This part joins a rotary valve to its drive housing and holds the stem's bearings. Datum: housing front and axis, forward positive, angles from horizontal.

- Housing: bore 22.05; M2.5 threads at radius 18, 0° and 180°; 2.5 dowel 16 above the axis.
- Valve body: rear face at 10.1, bore 24.06; M2.5 threads at radius 14.5, 45°, 135°, 225° and 315°; 2.5 dowel there at 290°. Through its wall, a 3 mm hole drains the bore straight down at 12.9 and a 2.5 mm hole vents it straight up at 14.8.
- Ceramic stator: diameter 24, rear face at 14.6, to be clamped by its rim with 1.8 kN. A 15 mm rotor turns behind it.
- Stem flange: diameter 16, from 5.1. Behind it sit a thrust bearing, disc springs and shim, diameter 16, to -3, then a 10 by 6 bush.
- Pressed-in seal sleeve: diameter 19, from 5.1 to 11.1.
- Loads: 165 N from the springs, 0.53 N m.
- Leaks must run out below on both sides of the seal.
- 800 a year.

Everything here shares one axis, so the collar is turned from 6061 bar in two chuckings, then drilled. It is black anodised with the fits masked.

A 22.0 pilot enters the housing and a 24 nose enters the body. The nose's rim bears on the stator between diameters 19.6 and 23, about 104 mm² after its slots: 1.8 kN makes 17 MPa. The bore steps down from the front: 19 for the sleeve, 16.2 to guide the springs clear of the stem, and 10 for the bush.

The flange is 42.5 across and 10 thick. Its screw holes are counterbored 5 deep, four from behind for the body and two from the front for the housing, so every head is sunk.

A slot 3 wide crosses the nose down to the sleeve, so leakage ahead of the seal runs off. A 2.5 hole straight down from the bearing's room drains whatever passes it.

The part in FreeCAD (millimetres):

```python
"""Valve collar. z = 0 lies on the housing's front. Its nose centres the body and bears the stator's rim."""

import FreeCAD as App
import Part
from FreeCAD import Vector
from math import cos, radians, sin

CLEAR = {2.5: 2.9, 3: 3.4}
COUNTERBORE = {2.5: 5, 3: 6}
POINT = 0.3  # length of a drill's point, as a share of its diameter
REAM_STOCK = 0.2
REAM_ROOM = 0.6  # drilled beyond the reamer
MOUTH = 0.3  # chamfer at a hole's mouth
LEAD_IN = 0.5
DOWEL_D = 2.5
DOWEL_L = 6
DOWEL_GRIP = 0.02  # interference of the pressed dowels
HOUSING_L = 38
PAD_H = 1.4  # raised front that stands in the host's panel
FRONT_X = HOUSING_L + PAD_H
BORE_D = 22.05  # one bore centres the motor's NEMA 17 pilot of 22 and the valve
COLLAR_D = 42.5
COLLAR_L = 10
COLLAR_BLEND = 0.6
VALVE_SCREW_R = 18
VENT_D = 2.5
DRAIN_D = 3
STATOR_X = 54  # the sliding faces
STATOR_D = 24
ROTOR = (15, 4)  # diameter, thickness
FLANGE = (16, 5.5)
THRUST = (8, 16, 5)  # F8-16M
SPRING_FITTED = 0.65  # 121 N, 98 to 165 with the springs' scatter and the stack 0.2 long or short; 7 bar under the rotor's whole face lifts with 79 N
SPRINGS = 4  # in series
SHIM = (8.2, 16, 0.5)
BUSH = (8, 10, 6)
SPRING_BORE = 16.2  # guides the springs clear of the turning stem
SLEEVE = (SPRING_BORE, 19, 6)  # bore, seat, length; the stem seal's track, stainless and polished to Ra 0.2
LEAK_ROOM = 19.6  # at the collar's nose; it leads the sleeve in, and leaves 2 round the rotor for leaks to run off
PILOT_D = BORE_D - 0.05
BODY_SCREW_R = 14.5
BODY_SCREW_ANGLES = (45, 135, 225, 315)
BODY_PIN_ANGLE = 290  # a dowel on the screws' circle clocks the body and carries the faces' torque
VALVE_SCREW_GRIP = 5
LOCATING_PIN_R = 16
LOCATING_SEAT = DOWEL_L / 2 + 0.5  # in the collar
ROTOR_X = STATOR_X - ROTOR[1]
FLANGE_X = ROTOR_X - FLANGE[1]
THRUST_X = FLANGE_X - THRUST[2]
SPRING_X = THRUST_X - SPRINGS * SPRING_FITTED
SHIM_X = SPRING_X - SHIM[2]
NOSE_SLOT = STATOR_X - FLANGE_X - SLEEVE[2]  # the way to vent and drain crosses the collar's nose right down to the sleeve
BEARING_DRAIN_X = THRUST_X + THRUST[2] / 2  # what passes the seal runs out under the thrust bearing
BUSH_X = SHIM_X - BUSH[2]

UP = Vector(0, 0, 1)
DOWN = Vector(0, 0, -1)


def polar(r, angle):
    return r * cos(radians(angle)), r * sin(radians(angle))


BODY_SCREWS = [polar(BODY_SCREW_R, a) for a in BODY_SCREW_ANGLES]
BODY_PIN = polar(BODY_SCREW_R, BODY_PIN_ANGLE)


def turned(points):
    """A closed profile of (radius, z), revolved about the z axis."""
    corners = [Vector(r, 0, z) for r, z in points]
    return Part.Face(Part.makePolygon(corners + corners[:1])).revolve(Vector(0, 0, 0), UP, 360)


def rims(shape, z):
    """The edges that lie at height z."""
    return [e for e in shape.Edges if abs(e.CenterOfMass.z - z) < 1e-4]


def drilled(d, deep):
    """A drilled hole with its point, from z = 0 downward."""
    return turned([(0, 0), (0, -deep - POINT * d), (d / 2, -deep), (d / 2, 0)])


def reamed(d, deep):
    """A blind reamed hole, from z = 0 downward."""
    hole = drilled(round(d - REAM_STOCK, 1), deep + REAM_ROOM)
    return hole.fuse(Part.makeCylinder(d / 2, deep, Vector(0, 0, -deep))).removeSplitter()


def counterbored(at, direction):
    """A screw's hole through the collar and its counterbore."""
    return [
        Part.makeCylinder(CLEAR[2.5] / 2, COLLAR_L, at, direction),
        Part.makeCylinder(COUNTERBORE[2.5] / 2, COLLAR_L - VALVE_SCREW_GRIP, at, direction),
    ]


tail, floor, nose = BUSH_X - FRONT_X, SHIM_X - FRONT_X, STATOR_X - FRONT_X

collar = Part.makeCylinder(COLLAR_D / 2, COLLAR_L)
collar = collar.makeChamfer(MOUTH, rims(collar, 0))
collar = collar.makeFillet(COLLAR_BLEND, rims(collar, COLLAR_L))
pilot = Part.makeCylinder(PILOT_D / 2, -tail, Vector(0, 0, tail))
pilot = pilot.makeChamfer(LEAD_IN, rims(pilot, tail))
stator_seat = Part.makeCylinder(STATOR_D / 2, nose)
stator_seat = stator_seat.makeChamfer(LEAD_IN, rims(stator_seat, nose))
collar = collar.fuse(pilot).fuse(stator_seat).removeSplitter()

bush, springs, sleeve, shoulder = BUSH[1] / 2, SPRING_BORE / 2, SLEEVE[1] / 2, FLANGE_X - FRONT_X
collar = collar.cut(turned([
    (0, tail), (bush + MOUTH, tail), (bush, tail + MOUTH), (bush, floor), (springs, floor), (springs, shoulder - MOUTH), (springs + MOUTH, shoulder),
    (sleeve, shoulder), (sleeve, nose - NOSE_SLOT), (LEAK_ROOM / 2, nose), (0, nose),
]))
collar = collar.cut(Part.makeBox(DRAIN_D, COLLAR_D, NOSE_SLOT, Vector(-DRAIN_D / 2, -COLLAR_D / 2, nose - NOSE_SLOT)))
collar = collar.cut(Part.makeCylinder(VENT_D / 2, COLLAR_D, Vector(0, 0, BEARING_DRAIN_X - FRONT_X), Vector(0, -1, 0)))

holes = []
for x in (VALVE_SCREW_R, -VALVE_SCREW_R):
    holes += counterbored(Vector(x, 0, COLLAR_L), DOWN)
for x, y in BODY_SCREWS:
    holes += counterbored(Vector(x, y, 0), UP)
pin_hole = reamed(DOWEL_D - DOWEL_GRIP, LOCATING_SEAT)
holes.append(pin_hole.translated(Vector(BODY_PIN[0], BODY_PIN[1], COLLAR_L)))
holes.append(pin_hole.rotated(Vector(0, 0, 0), Vector(1, 0, 0), 180).translated(Vector(0, LOCATING_PIN_R, 0)))
for hole in holes:
    collar = collar.cut(hole)

result = collar.removeSplitter()
Part.show(result)
```
